Between the mast of a microphone stand and the cradle that holds its boom sits one fixed member, about which the cradle tilts 90 degrees each way from level. With the tilt axis as datum, two rubber discs, 40 mm across with 28.5 mm holes, press on its flanks from 14 mm apart with up to 700 N each, and spigots on the cradle, 27.7 mm in diameter at the middle and 28.4 at their roots, turn in it; the cradle's round cheeks reach 24 mm from the axis, with a 13 mm wide slot between them that has R4.5 corners and, at full tilt, ends 6.5 mm from the mast's centre line. Below, it screws on 10 mm of free 5/8"-27 stud against a lock ring with a 20 mm face; it carries 100 N down and 4 N m about the axis, and 50,000 are needed a year.

The discs ask for a flat ring, so the upper end is 40 mm across and 14 mm thick. Its bore is 28 mm at the middle and opens slightly to both faces, which is casting draft and also follows the taper of the spigots.

The neck doubles as the tilt stop. At 13 mm wide, its side meets the end of the slot at exactly 90 degrees. It is 11 mm thick, 1 mm clear on each side, and its R3.5 corners pass the slot's R4.5 fillets. Under 4 N m it sees about 17 MPa.

The socket is 21 mm in diameter and starts 35 mm below the axis, well outside the 24 mm cheeks. Its mouth is at 52 mm. The thread is 13.5 mm deep, so 10 mm of stud never bottoms.

I choose die-cast zinc, which gives this shape in one shot. A core hollows the socket and runs up through the neck to avoid a thick lump. Only the socket is drilled and threaded afterwards.

The model, in FreeCAD:

```python
"""Tongue."""

import FreeCAD as App
import Part
from FreeCAD import Vector
from math import radians, tan

MIC_D = 15.88
MIC_DRILL = 14.95
TONGUE_D, TONGUE_BORE, TONGUE_T, NECK_T = 40, 28, 14, 11
TONGUE_DROP, NECK_W, SOCKET_D, SOCKET_L = 52, 13, 21, 17
SOCKET_TAP, SOCKET_DRILL = 13.5, 15
SWING_FILLET = 4.5
NECK_FILLET = SWING_FILLET - 1  # the tongue's neck clears the cradle's fillets at both stops


def slope(angle):
    return tan(radians(angle))


def polygon_face(points):
    return Part.Face(Part.makePolygon([*points, points[0]]))


def turned(points):
    """Revolves an outline of (radius, height) points about Z."""
    face = polygon_face([Vector(r, 0, z) for r, z in points])
    return face.revolve(Vector(0, 0, 0), Vector(0, 0, 1), 360)


def drilled(d, depth, finished_d=0, finished_depth=0):
    """A blind hole along +Z, with the drill's point; it may be tapped or reamed."""
    mouth = [(finished_d / 2, 0), (finished_d / 2, finished_depth)] if finished_d else []
    return turned([(0, 0), *mouth, (d / 2, finished_depth), (d / 2, depth), (0, depth + d / 2 / slope(59))])


def tongue_core():
    """Hollows the socket and the neck."""
    r, top = MIC_DRILL / 2, TONGUE_DROP - TONGUE_BORE / 2 + 1
    return turned([(0, 0), (r - 0.3, 0), (r - 0.7, SOCKET_DRILL), (2.6, SOCKET_DRILL + 2.4), (2.2, top), (0, top)])


def make_tongue_casting():
    r, half = SOCKET_D / 2, TONGUE_T / 2
    x, y = NECK_W / 2, NECK_T / 2
    x_end = x - y * slope(2)
    outline = [(x, 0), (x_end, y), (-x_end, y), (-x, 0), (-x_end, -y), (x_end, -y)]
    neck = polygon_face([Vector(px, py, SOCKET_L - TONGUE_DROP) for px, py in outline]).extrude(
        Vector(0, 0, TONGUE_DROP - SOCKET_L - TONGUE_D / 2 + 3)
    )
    corners = [
        e for e in neck.Edges
        if abs(e.CenterOfMass.x) > 1 and abs(e.CenterOfMass.y) > y - 0.01
    ]
    neck = neck.makeFillet(NECK_FILLET, corners)
    draft = half * slope(2.5)
    outer, inner = TONGUE_D / 2, TONGUE_BORE / 2
    ring = polygon_face([
        Vector(inner, 0, 0), Vector(inner + draft, half, 0), Vector(outer - draft, half, 0),
        Vector(outer, 0, 0), Vector(outer - draft, -half, 0), Vector(inner + draft, -half, 0),
    ]).revolve(Vector(0, 0, 0), Vector(0, 1, 0), 360)
    socket = turned([(0, 0), (r - 0.5, 0), (r, 0.5), (r, SOCKET_L), (NECK_W / 2 + 0.5, SOCKET_L + 2.5), (0, SOCKET_L + 3.5)])
    return (
        neck.fuse(ring)
        .fuse(socket.translated(Vector(0, 0, -TONGUE_DROP)))
        .removeSplitter()
        .cut(tongue_core().translated(Vector(0, 0, -TONGUE_DROP)))
    )


result = make_tongue_casting().cut(
    drilled(MIC_DRILL, SOCKET_DRILL, MIC_D, SOCKET_TAP).translated(Vector(0, 0, -TONGUE_DROP))
).removeSplitter()
Part.show(result)
```
